On the side of a robot's elbow a small motor, its plugs and a bunch of loose, twisting wires need shielding. Datum: the elbow's axis; x forward, z up, y left from the forearm's middle plane; mm.

- Motor: 60 square about y 0, z 230.5, from x 54 to the housing's wall at x 158; plugs underneath.
- Wires leave a tube at y 0, z 150 and twist ±180°.
- Two posts end at y 38 with M5 threads: x 46 and 140, z 184.
- Mounting side: flat at y −44. A ridge rises to y −33 within radius 146 of the axis, and a bracket to y −37 above z 227 (z 222 in front of x 131), with a tongue down to z 181 between x 59 and 131.
- A clamp behind x 24 holds two cables side by side, 18 across, at y 0, z 155.
- 200 V wires: flame-retardant.
- 300 a year.

Everything to be covered lies beside one flat face, so a tub that draws straight off it will do. It is moulded in flame-retardant ABS, 2.5 mm thick, and measures 130 mm along x, 152 mm in height and 106 mm in depth. That leaves 30 mm between motor and roof for the loose wires.

Ridge, bracket, motor and cables all cross the tub's edge. Each gets an opening that starts at the rim, so the mould needs no slides. The opening's edges lean 3°, so that the two mould halves shut on each other there. The front one is 75 mm deep and clears the motor's outer side by 1.5 mm; the cables' is 27 mm wide and 51 mm deep.

Two round wells, 22 mm deep, bring the screws down to the posts, so the heads lie below the roof. The wells' inside corners have a 1.25 mm radius.

The model, in build123d:

```python
"""J4 motor cover. Houses the J4 motor, its plugs and the loose wires that twist with J4.

Drawn with its rim on z = 0 and its roof up: here x points down the elbow, y to the rear and z to the left.
The origin lies at x 92, y -43.5, z 190 from the elbow's datum.
"""

import math
from typing import NamedTuple
from build123d import *

def on_y(y, x=0, z=0, way=1):
    return Plane((x, y, z), x_dir=(1, 0, 0), z_dir=(0, way, 0))


def on_z(z, x=0, y=0, way=1):
    return Plane((x, y, z), x_dir=(1, 0, 0), z_dir=(0, 0, way))


class Holes(NamedTuple):
    """A pattern of like holes in a face, whose normal points out of the metal."""
    face: Plane
    at: tuple
    d: float
    depth: float
    kind: str = "drill"  # drill, tap or ream
    through: bool = True
    sink: tuple = (0, 0)  # counterbore: diameter, depth
    fine: float = 0  # pitch, if not coarse

    @property
    def pitch(self):
        return self.fine or PITCH[self.d]

    @property
    def drill_d(self):
        return self.d - self.pitch if self.kind == "tap" else round(self.d) - (0.2 if self.d < 13 else 0.5) if self.kind == "ream" else self.d

    @property
    def drill_depth(self):
        return self.depth + (3 * self.pitch if self.kind == "tap" else 1.5 if self.kind == "ream" else 0)


def clear(face, at, screw, depth, sunk=0):
    return Holes(face, at, CLEARANCE[screw], depth, sink=(COUNTERBORE[screw], sunk) if sunk else (0, 0))


PITCH = {3: 0.5, 4: 0.7, 5: 0.8, 6: 1, 8: 1.25, 10: 1.5, 12: 1.75, 16: 2, 20: 2.5}
CLEARANCE = {3: 3.4, 4: 4.5, 5: 5.5, 6: 6.6, 8: 9, 10: 11, 12: 13.5, 16: 17.5}  # ISO 273 medium
COUNTERBORE = {3: 6.5, 4: 8, 5: 10, 6: 11, 8: 15, 10: 18, 12: 20, 16: 26}
CENTRE = ((0, 0),)
DRAFT = 1
SHUT_OFF, INSIDE_R, SCREW_WELL_D = 3, 1.25, 11  # of mouldings: lean of an opening's edges, round between walls, well for an M5 head
DRILL_POINT = 140
ELBOW_RISE = 150
WRIST_BUNDLE_D = 9
TWIN_PITCH = 10
TWIN_W = WRIST_BUNDLE_D + TWIN_PITCH  # the elbow's and the wrist's harness lie side by side
CLAMP_WALL = 4
LID_WALL = 2.5
HEAD_D = 296
J3_Y = -60
CHEEK_Y = (J3_Y, -44)
ELBOW_CLAMP = on_y(-WRIST_BUNDLE_D / 2 - CLAMP_WALL, 16, ELBOW_RISE + TWIN_PITCH / 2)
BRACKET_Y, BRACKET_PAD = -42, (32, 160, 175, 227)
J4_COVER, J4_COVER_AT, POST_L, POSTS_AT = (152, 130, 106), (92, 190), 80, ((46, 184), (140, 184))
J4_COVER_FRAME = Plane((J4_COVER_AT[0], CHEEK_Y[1] + 0.5, J4_COVER_AT[1]), x_dir=(0, 0, -1), z_dir=(0, 1, 0))
J4_COVER_HOLES = clear(on_z(BRACKET_Y + POST_L + LID_WALL - J4_COVER_FRAME.origin.Y), tuple((J4_COVER_AT[1] - z, J4_COVER_AT[0] - x) for x, z in POSTS_AT), 5, LID_WALL)


def outline(*corners):
    """A closed sketch through corners (u, v) or (u, v, fillet radius)."""
    points = [tuple(corner[:2]) for corner in corners]
    if sum(a[0] * b[1] - a[1] * b[0] for a, b in zip(points, points[1:] + points[:1])) < 0:
        points.reverse()
    with BuildSketch() as sketch:
        Polygon(*points, align=None)
        for u, v, radius in (corner for corner in corners if len(corner) == 3 and corner[2]):
            fillet(sketch.vertices().sort_by_distance((u, v, 0))[0], radius)
    return sketch.sketch


def panel(u0, u1, v0, v1, radius=0):
    return outline((u0, v0, radius), (u1, v0, radius), (u1, v1, radius), (u0, v1, radius))


def centred(w, h, radius=0, at=(0, 0)):
    return panel(at[0] - w / 2, at[0] + w / 2, at[1] - h / 2, at[1] + h / 2, radius)


def circles(d, at=CENTRE):
    with BuildSketch() as sketch:
        with Locations(*at):
            Circle(d / 2)
    return sketch.sketch


def spin(plane, corners, mode=Mode.ADD):
    """Revolves corners (radius, height, fillet) about the plane's normal."""
    section = Plane(plane.origin, x_dir=plane.x_dir, z_dir=-plane.y_dir)
    revolve(section * outline(*corners), Axis(plane.origin, plane.z_dir), mode=mode)


def boss(plane, sketch, height, edge=0, taper=DRAFT):
    """A drafted extrusion with its far edge rounded."""
    with BuildPart() as part:
        extrude(sketch, height, taper=taper)
        if edge:
            fillet(part.edges().group_by(Axis.Z)[-1], edge)
    return plane * part.part


def hole_cutter(holes):
    r, (sink_d, sink_depth) = holes.d / 2, holes.sink
    corners = [(0, 1), (sink_d / 2, 1), (sink_d / 2, -sink_depth), (r, -sink_depth)] if sink_d else [(0, 1), (r, 1)]
    if holes.through:
        corners += [(r, -holes.depth - 0.5), (0, -holes.depth - 0.5)]
    else:
        core = holes.drill_d / 2
        point = core / math.tan(math.radians(DRILL_POINT / 2))
        corners += dict.fromkeys([(r, -holes.depth), (core, -holes.depth), (core, -holes.drill_depth), (0, -holes.drill_depth - point)])
    with BuildPart() as cutter:
        spin(Plane.XY, corners)
    return cutter.part


def drill(*patterns):
    for holes in patterns:
        cutter = hole_cutter(holes)
        with Locations(*(holes.face.location * Pos(u, v) for u, v in holes.at)):
            add(cutter, mode=Mode.SUBTRACT)


def tub(w, d, h, corner, edge, wall=0):
    return boss(Plane.XY, centred(w - 2 * wall, d - 2 * wall, corner - wall), h - wall, edge - wall)


def screw_wells(skin, holes, height, wall=0):
    """Sinks a well for each screw, rounded at its floor and, inside the cover, at its root."""
    with BuildPart() as well:
        extrude(circles(SCREW_WELL_D + 2 * wall), height, taper=-DRAFT)
        if not wall:
            fillet(well.edges().group_by(Axis.Z)[0], INSIDE_R)
    add([holes.face.location * Pos(u, v, -wall) * well.part for u, v in holes.at], mode=Mode.SUBTRACT)
    if wall:
        fillet(above_rim(skin.edges(Select.NEW)), INSIDE_R)


def above_rim(edges):
    return [edge for edge in edges if edge.center().Z > 0.1]


def opening(sketch, height):
    """A notch up from a cover's rim; its edges lean, for the mould's halves to shut on each other."""
    return boss(Plane.XY, sketch, height, INSIDE_R, SHUT_OFF)


def j4_motor_cover_skin(wall=0):
    with BuildPart() as skin:
        add(tub(*J4_COVER, 6, 5, wall))
        screw_wells(skin, J4_COVER_HOLES, J4_COVER[2], wall)
    return skin.part


def j4_cover_openings():
    """Over the ridge, over the bracket, round the motor and the tube, and at the clamp."""
    (h, w, _), (x, z) = J4_COVER, J4_COVER_AT
    top, front = -h / 2, -w / 2
    return [opening(circles(HEAD_D, ((z, x),)), 12), opening(panel(-h, z - BRACKET_PAD[3] + 2, -w, w), 7),
            opening(outline((top + 5, front + 10), (top - 15, front - 10), (h / 2 - 12, front - 10), (h / 2 - 12, front + 10)), 75),
            opening(centred(TWIN_W + 8, 20, at=(z - ELBOW_CLAMP.origin.Z, w / 2)), 51)]


with BuildPart() as cover:
    add(j4_motor_cover_skin())
    add(j4_motor_cover_skin(LID_WALL), mode=Mode.SUBTRACT)
    for notch in j4_cover_openings():
        add(notch, mode=Mode.SUBTRACT)
    drill(J4_COVER_HOLES)

result = cover.part
```
